Each arm of a drone is a thin carbon tube whose inner end lies between two frame plates. This part closes that end and fixes the arm's roll angle. Measure from the tube's cut end, on its axis.

- Tube: 22 mm outside, 20 inside, with one notch 3.05 mm wide and 4.5 deep in its end.
- A clamp squeezes the tube from 5 to 13 mm outboard.
- Plates: 2 mm thick, inner faces 14 mm above and below the axis. Just inboard of the tube each has a round-ended slot 2.4 mm wide, one 9.3 long and the other 6.3, offset 0.8 mm to opposite sides.
- The slots must hold the arm rolled by 3° and refuse one turned over.
- Leads with plugs pass through: 14 mm clear, no sharp edge.
- A hard landing twists the arm with 4.8 N m, shared with the clamp.
- 8,000 a year.

Two keys of unequal width, 8 and 5 mm, reach into the plates' slots. The slots' offset rolls the part by 3°, and the wide key cannot enter the short slot, so a turned-over arm is refused.

The flange between the keys is 26.8 mm high, not the full 28: rolled by 3°, its rounded corners already span 27.8 mm.

A spigot 14 mm long bonds into the tube and backs its wall under the clamp. A 3 mm lug in the notch lines tube and keys up while the glue sets. The bond then carries the twist: 4,800 / (9.9 × 830 mm²) = 0.6 MPa. If the clamp gave nothing, each key would see 4.8 / 0.03 = 160 N, or 16 MPa in shear across the narrow one.

The bore is 16 mm, flared to 18 where leads enter. It is narrowest inside the flange, so the mould parts there and both cores draw freely. The bore's other mouth, at the spigot's tip, is rounded to 0.5 mm: left square, it would be a sharp edge, 16.4 mm across, on which the leads could chafe. The wall there is 1.2 mm thick, enough for the radius, and the core still draws. Glass-filled nylon keeps the keys stiff.

The part in build123d (millimetres):

```python
"""Root plug."""

from build123d import *

PLATE_T = 2
FRAME_GAP = 28
TUBE_D = 22
TUBE_BORE = 20
PLUG_T, PLUG_W, PLUG_L, PLUG_BORE, PLUG_LUG = 2, 25, 14, 16, 3  # the lug stands in a notch of the tube
KEY_W = 8
NARROW_KEY_W = 5


def half_section(points):
    with BuildSketch(Plane.XZ) as section:
        with BuildLine():
            Polyline(*points, close=True)
        make_face()
    return section.sketch


def keyed_flange(width, play=0.2, lower_key=KEY_W):
    """Stands between the two plates, with a key in a slot of each."""
    with BuildSketch() as flange:
        RectangleRounded(width, FRAME_GAP - play, 3)
        for key, end in ((KEY_W, Align.MIN), (lower_key, Align.MAX)):
            RectangleRounded(key, FRAME_GAP / 2 + PLATE_T - 0.2, 0.6, align=(Align.CENTER, end))
    return flange.sketch


with BuildPart() as plug:
    extrude(keyed_flange(PLUG_W, 1.2, NARROW_KEY_W), -PLUG_T)
    with BuildSketch():
        with Locations((0, TUBE_BORE / 2)):
            Rectangle(PLUG_LUG, TUBE_D - TUBE_BORE - 0.2)
    extrude(amount=PLUG_LUG, taper=1)
    revolve(half_section([(0, 0), (TUBE_BORE / 2 - 0.1, 0), (TUBE_BORE / 2 - 0.23, PLUG_L - 0.6), (TUBE_BORE / 2 - 0.6, PLUG_L), (0, PLUG_L)]), Axis.Z)
    revolve(half_section([(0, -PLUG_T), (PLUG_BORE / 2 + 1, -PLUG_T), (PLUG_BORE / 2, -1), (PLUG_BORE / 2 + 0.2, PLUG_L), (0, PLUG_L)]), Axis.Z, mode=Mode.SUBTRACT)
    fillet(plug.edges().group_by(Axis.Z)[-1].sort_by(SortBy.LENGTH)[0], 0.5)  # the bore's mouth at the spigot's tip, which the leads cross

result = plug.part
```
